- When a breaker's contacts open on a short circuit of up to 10 kA, this part takes over the arc's foot from the moving arm and leads it along one side of the arc chute.
- Datum: the inner face of the bimetal's foot and its rear end. x runs to the chute, y forward.
- Bimetal: 7.5 mm wide, to be joined from y 0 to 5 and free to bend beyond. Its foot also joins the upper terminal; the arm is wired to its other end.
- Arm tip when open: 2.2 mm radius about x 7.7, y 22.8.
- Chute: plates 0.8 mm thick with 0.9 mm gaps, from x 24.9 to 42.9. The first plate's face is at y 1.6.
- Room: rear wall at y -0.35; ceramic side plates 8.7 mm apart.
- It carries current only while an arc burns.
- Four to a breaker, 1,200,000 a year.

The arc should leave the arm early, because from then on the current flows through the runner straight to the bimetal's foot and bypasses the arm's lead and the bimetal's length. So the strip rises to a crest 2.1 mm from the opened arm's tip. From there it slopes down to the chute, and the arc lengthens on its way.

Along the chute it lies flat, 0.8 mm from the first plate, about the same as the gaps between plates. It therefore makes one more gap that the arc has to cross. It runs 1.3 mm past the plates' far ends, so that the arc's foot can follow them to the end.

The width is 8 mm, which leaves 0.35 mm to each ceramic plate. The other leg comes down to a flat foot for spot welding and leans away from the bimetal above it.

Steel melts some 400 °C higher than copper, and its resistance matters little in so short a time. The strip is 1 mm thick, stamped, bent and copper plated.

The model, in FreeCAD:

```python
"""Arc runner.

The brief's datum lies at x 66, y 3 here, and x runs the other way, from the chute to the bimetal. Z crosses the strip from its middle.
"""

import math

import FreeCAD as App
import Part
from FreeCAD import Vector

STRIP_W = 8
RUNNER_T = 1
RUNNER_Y = 3.3
BIMETAL_X = 66.35
BIMETAL_T = 0.7
BIMETAL_FOOT = 3
BIMETAL_ROOT = 8
WELD_IN = BIMETAL_X - (BIMETAL_T + RUNNER_T) / 2
RUNNER_PATH = [(21.8, RUNNER_Y), (49, RUNNER_Y), (58.3, 21), (62, 21), (WELD_IN, BIMETAL_ROOT), (WELD_IN, BIMETAL_FOOT)]
ARC_RUNNER = (RUNNER_PATH, RUNNER_T, RUNNER_T, STRIP_W)  # centre line, thickness, inside radius, width


def left(direction):
    """The unit normal to the left of a direction in XY."""
    return Vector(-direction.y, direction.x, 0).normalize()


def side_edges(points):
    """Lines joined by arcs, with three points for each arc."""
    edges = [Part.LineSegment(points[0], points[1]).toShape()]
    for i in range(1, len(points) - 1, 3):
        edges.append(Part.Arc(points[i], points[i + 1], points[i + 2]).toShape())
        edges.append(Part.LineSegment(points[i + 2], points[i + 3]).toShape())
    return edges


def band(path, thick, inside):
    """The edge of a strip that is bent along a centre line."""
    radius = inside + thick / 2
    points = [Vector(x, y, 0) for x, y in path]

    # points on the centre line with their normals: three for each bend
    stations = [(points[0], left(points[1] - points[0]))]
    for before, corner, after in zip(points, points[1:], points[2:]):
        a = (corner - before).normalize()
        b = (after - corner).normalize()
        half = a.getAngle(b) / 2
        setback = radius * math.tan(half)
        inward = (b - a).normalize()
        middle = corner + inward * (radius / math.cos(half) - radius)
        stations += [
            (corner - a * setback, left(a)),
            (middle, left(a + b)),
            (corner + b * setback, left(b)),
        ]
    stations.append((points[-1], left(points[-1] - points[-2])))

    # once around: out along the right side, back along the left
    out = [p - n * (thick / 2) for p, n in stations]
    back = [p + n * (thick / 2) for p, n in reversed(stations)]
    edges = side_edges(out)
    edges.append(Part.LineSegment(out[-1], back[0]).toShape())
    edges += side_edges(back)
    edges.append(Part.LineSegment(back[-1], out[0]).toShape())
    return Part.Face(Part.Wire(edges))


def make_strip(path, thick, inside, width):
    edge = band(path, thick, inside).translated(Vector(0, 0, -width / 2))
    return edge.extrude(Vector(0, 0, width))


result = make_strip(*ARC_RUNNER)
Part.show(result)
```
